Guide rollers under the end plate of a transfer car's beam push sideways with up to 2.5 kN, and two side pieces, one along each wall inside the beam, must lead the resulting moment from the plate into the walls. Worked down, each piece carries 4.8 kN up or down between the end plate, which stands at the beam's end, and two M10 × 20 bolts that come through the 6 mm wall from outside, 52 mm from that end and 215 and 250 mm above the floor. A wheel turns 19 mm from the wall's inner face, the inside of the beam is flat up to 273 mm, a tapped strip under its top wall reaches down to 269 mm and to 8 mm from either side wall, and the car needs 600 of these a year for -30 to +40 °C.

With a wheel 19 mm away no nut can be held inside, so the piece has to be its own nut.

Each cheek is a laser-cut S235 plate, 68 × 106 × 10 mm, with two tapped M10 holes. The bolts draw the flat side against the beam's wall, and one edge is welded to the end plate. It is tacked there while bolted into its own beam: the tube's inside varies in width by over a millimetre, and once welded, a 10 mm plate can't be pulled that far. The 10 mm gives a full M10 thread and leaves 9 mm to the wheel. The bolts stand 4 mm out of it, which still leaves 5 mm.

The height, from 160 to 266 mm above the floor, makes a long weld and stays 3 mm below the tapped strip, and so below the beam's corner radius. The 4.8 kN acts 52 mm from the bolts, 250 N m, and bends the plate in its stiff direction: less than 20 MPa. The 68 mm length leaves 11 mm of steel behind the threads.

The model, in build123d:

```python
"""Guide cheek, lying flat: x = 0 is the edge on the end plate, at the beam's end, and y is the height above the floor."""

from build123d import *

GUIDE_CHEEK, GUIDE_CHEEK_Z = (68, 10), (160, 266)  # two cheeks lead the rollers' moment into the beam's walls
CHEEK_BOLT_BACK, CHEEK_BOLT_Z = 52, (215, 250)
CUT = Mode.SUBTRACT
X, Y, Z = Vector(1, 0, 0), Vector(0, 1, 0), Vector(0, 0, 1)


def at(x, y, z, up=Z, right=None):
    """A place whose own z points along up and whose own x along right."""
    return Plane((x, y, z), x_dir=right or (Y if abs(up.X) > 0.5 else X), z_dir=up).location


def rods(axis, spots, d, a, b, mode=Mode.ADD):
    """Cylinders along "x", "y" or "z" from a to b; spots give the other two coordinates in the order x, y, z."""
    k = "xyz".index(axis)
    with Locations(*[at(*p[:k], (a + b) / 2, *p[k:], (X, Y, Z)[k]) for p in spots]):
        Cylinder(d / 2, abs(b - a), mode=mode)


def drill(axis, spots, d, a=-3000, b=3000):
    rods(axis, spots, d, a, b, CUT)


def outline(points, r=0):
    with BuildSketch() as sketch:
        with BuildLine():
            Polyline(*points, close=True)
        make_face()
        if r:
            fillet(sketch.vertices(), r)
    face = sketch.sketch.face()
    return face if face.normal_at().Z > 0 else -face


def oblong(x0, x1, y0, y1, r=0):
    return outline([(x0, y0), (x1, y0), (x1, y1), (x0, y1)], r)


def prism(face, axis, a, b, mode=Mode.ADD):
    """Extrudes a sketch along an axis from a to b; the sketch's own axes are the other two, in the order x, y, z."""
    plane, way = {"x": (Plane.YZ, X), "y": (Plane.XZ, Y), "z": (Plane.XY, Z)}[axis]
    extrude(Pos(way * min(a, b)) * (plane * face), amount=abs(b - a), dir=way, mode=mode)


def plate(face, t, *holes):
    """A flat plate on z = 0; each of holes is (diameter, spots)."""
    with BuildPart() as p:
        prism(face, "z", 0, t)
        for d, spots in holes:
            drill("z", spots, d)
    return p.part


length, t = GUIDE_CHEEK

result = plate(oblong(-length, 0, *GUIDE_CHEEK_Z, 2), t, (10, [(-CHEEK_BOLT_BACK, z) for z in CHEEK_BOLT_Z]))
```
